Behind a laser fibre's plug sits a small protective glass that maintenance staff swap from the rear of the head, without tools. Design its carrier. Datum: beam axis at the middle height of its channel; y rear, z up, mm.
- Channel: 36 wide, 12 high, closed at y −18 with 6 mm corners. Soft gaskets border it, so the carrier must not catch.
- Rear wall: outer face at y 52.5, with a slot 48 × 13. M4 threads at (x, z) −29, 0 and 29, 3, for knurled screws.
- A 1.5 mm sponge gasket, 72 × 24 with an opening of 46 × 14, seals on the wall and should close to 1.
- Glass: nominally 26 across, in fact 25.8, 3 thick, held from above by a ring M27 × 1, 6.5 high with a plain 1.5 nose. The light is 12 across.
- It must fit one way up only.
- 200 a year.

Tongue and face plate are one piece of 6061, because a joint between them would let the glass sit crooked. It is milled, then tumbled so that no edge cuts the gaskets.

The tongue is 35.6 × 11.6 mm, 0.4 mm smaller than the channel each way. Its nose has the channel's 6 mm corners and ramps of 1 mm at 30° above and below, which lift it past the soft edges. The nose meets the channel's end just when the face plate stands 1 mm off the wall, so it sets the gasket's squeeze and the screws can't overdo it.

The glass lies on a 1.5 mm lip round a 21 mm bore, well outside the 12 mm light. The ring's thread is 6.3 mm deep, and the ring ends 0.6 mm below the top. It is slotted for a spanner and set with threadlocker, so staff swap the whole drawer for a spare with clean glass, and the old glass is changed at the bench. Fillets of 4.3 mm join tongue and face and still pass the gasket's opening. One screw hole sits 3 mm higher than the other, so upside down the screws don't line up.

The part in OpenSCAD (millimetres):

```openscad
// Window drawer.

$fn = 96;
eps = 0.01;

CLEARANCE_M4 = 4.5;
DEPTH = 185;
REAR = DEPTH / 2;
GASKET_GAP = 1;
MIRROR_GAP = 40;
DRAWER_W = 36;
DRAWER_H = 12;
DRAWER_PLAY = 0.4;
DRAWER_FACE = [72, 24];
DRAWER_FACE_T = 6;
DRAWER_SCREWS = [[-29, 0], [29, 3]];
DRAWER_RAMP = [1, 30];  // height and angle
DRAWER_WINDOW = [26, 3];
DRAWER_THREAD = 27;
DRAWER_TAPPED = 6.3;
DRAWER_BORE = 21;
DRAWER_LIP = 1.5;
DRAWER_ROOT = 4.3;
DRAWER_CORNER = 6;

DRAWER_OUT = REAR + GASKET_GAP - MIRROR_GAP;  // where the drawer's face plate begins

width = DRAWER_W - DRAWER_PLAY;
height = DRAWER_H - DRAWER_PLAY;
ends = [-DRAWER_W / 2, DRAWER_OUT + DRAWER_FACE_T];  // its nose meets the channel's end, which sets the gasket's squeeze

function arc(centre, r, from, to, steps = $fn / 4) =
    [for (i = [0:steps])
        let (a = from + (to - from) * i / steps)
        centre + r * [cos(a), sin(a)]];

// A hole down from the origin, with a flat floor.
module hole(d, depth) {
    translate([0, 0, -depth])
        cylinder(d = d, h = depth + eps);
}

// Rounded at the nose, flared at the root, and ending inside the face plate.
module tongue() {
    side = concat(
        arc([width / 2 - DRAWER_CORNER, ends[0] + DRAWER_CORNER], DRAWER_CORNER, -90, 0),
        arc([width / 2 + DRAWER_ROOT, DRAWER_OUT - DRAWER_ROOT], DRAWER_ROOT, 180, 90),
        [[width / 2 + DRAWER_ROOT, DRAWER_OUT + DRAWER_FACE_T / 2]]
    );
    polygon(concat(side, [for (i = [len(side) - 1:-1:0]) [-side[i][0], side[i][1]]]));
}

module ramps() {
    slope = tan(DRAWER_RAMP[1]);
    rotate([90, 0, 90])
        linear_extrude(2 * width, center = true)
            for (side = [-1, 1])
                polygon([
                    [ends[0] - eps, side * (height / 2 + eps)],
                    [ends[0] - eps, side * (height / 2 - DRAWER_RAMP[0] - eps * slope)],
                    [ends[0] + (DRAWER_RAMP[0] + eps) / slope, side * (height / 2 + eps)]
                ]);
}

difference() {
    union() {
        linear_extrude(height, center = true)
            tongue();
        translate([-DRAWER_FACE[0] / 2, DRAWER_OUT, -DRAWER_FACE[1] / 2])
            cube([DRAWER_FACE[0], DRAWER_FACE_T, DRAWER_FACE[1]]);
    }

    ramps();  // ramps at its nose lift it into the channel

    translate([0, 0, height / 2]) {
        hole(DRAWER_BORE, height + eps);
        hole(DRAWER_WINDOW[0], height - DRAWER_LIP);
        hole(DRAWER_THREAD, DRAWER_TAPPED);
    }

    for (p = DRAWER_SCREWS)
        translate([p[0], ends[1], p[1]])
            rotate([-90, 0, 0])
                hole(CLEARANCE_M4, DRAWER_FACE_T + eps);
}
```
